This is the removable lid of a drone's hub, and it carries a light receiver and compass that are taped or tied on. From the hub's axis, it rests on six M3 posts at 60 mm radius, at 30° and every 60° from there. At 0° and every 60°, two upright plates stand 38.2 mm apart; they begin 56.5 mm out along that direction and rise past the lid, which must lift straight up between them. A 5 mm bar crosses each pair at 68 mm, 0.25 mm below the lid's underside. Loads are only the boards and handling, outdoors and dry. Yearly need: 300.

The lid must be as large as possible for the boards, yet come out without touching the upright plates. Their inner corners lie at √(56.5² + 19.1²) = 59.6 mm from the axis, so the disc has a radius of 59.5 mm.

Six lobes, 35 mm wide, reach to 69 mm between the plates. They leave 1.6 mm on each side. The underside is flat, because the cross bars pass only 0.25 mm below it.

Each post gets a round ear of 6 mm radius, which leaves 4.4 mm of sheet round the 3.2 mm screw hole. No tabs are used, so six screws are all that hold the lid.

I route it from 2.5 mm phenolic laminate, which doesn't screen a compass or an aerial. Two rings of windows save weight and give ties and wires a way through at any angle. Their corners have 1.5 mm radius for the cutter.

The model, in build123d:

```python
"""Top deck."""

import math
from build123d import *

THIN, THICK = 1.5, 2.5
WINDOW_R = 1.5
PLAY = 0.2
SCREW_HOLE = 3.2
CHANNEL = 35  # width of the lobes
ARM_WIDTH = CHANNEL + 2 * THIN
RIB_GAP = ARM_WIDTH + PLAY  # between the two upright plates of a pair
ARM_COUNT = 6
GAP_ANGLE = 180 / ARM_COUNT  # midway between two pairs of plates
HORN_END = 56.5
EAR_POST_R = 60
EAR_R = 6
DECK_CORNER_R = 1.5
TOP_R = round(math.hypot(HORN_END, RIB_GAP / 2) - PLAY / 2, 1)  # the lid lifts out between the upright plates
TOP_LOBE = 69
TOP_STAR_WINDOW = [(9, 0), (26, -9.5), (30, 0), (26, 9.5)]
TOP_ARM_WINDOW = [(37, -6.5), (52, -12), (57, 0), (52, 12), (37, 6.5)]
TOP_GAP_WINDOW = [(38, -4.5), (53, -8), (53, 8), (38, 4.5)]


def windows(*outlines):
    """Windows with round corners, one for each list of corner points."""
    with BuildSketch() as sketch:
        for corners in outlines:
            with BuildLine():
                FilletPolyline(*corners, radius=WINDOW_R, close=True)
            make_face()
    return sketch.sketch


def deck_outline(radius, lobe, lobe_width):
    """A disc with a lobe between each pair of upright plates, and an ear for a post in each gap."""
    with BuildSketch() as sketch:
        Circle(radius)
        with PolarLocations(0, ARM_COUNT):
            Rectangle(lobe, lobe_width, align=(Align.MIN, Align.CENTER))
        with PolarLocations(EAR_POST_R, ARM_COUNT, GAP_ANGLE):
            Circle(EAR_R)
        fillet(sketch.vertices(), DECK_CORNER_R)
    return sketch.sketch


with BuildPart() as deck:
    extrude(deck_outline(TOP_R, TOP_LOBE, CHANNEL), amount=THICK)
    with BuildSketch():
        with PolarLocations(0, ARM_COUNT, GAP_ANGLE):
            add(windows(TOP_STAR_WINDOW, TOP_GAP_WINDOW))
        with PolarLocations(0, ARM_COUNT):
            add(windows(TOP_ARM_WINDOW))
    extrude(amount=THICK, dir=(0, 0, 1), mode=Mode.SUBTRACT)
    with PolarLocations(EAR_POST_R, ARM_COUNT, GAP_ANGLE):
        Hole(SCREW_HOLE / 2)

result = deck.part
```
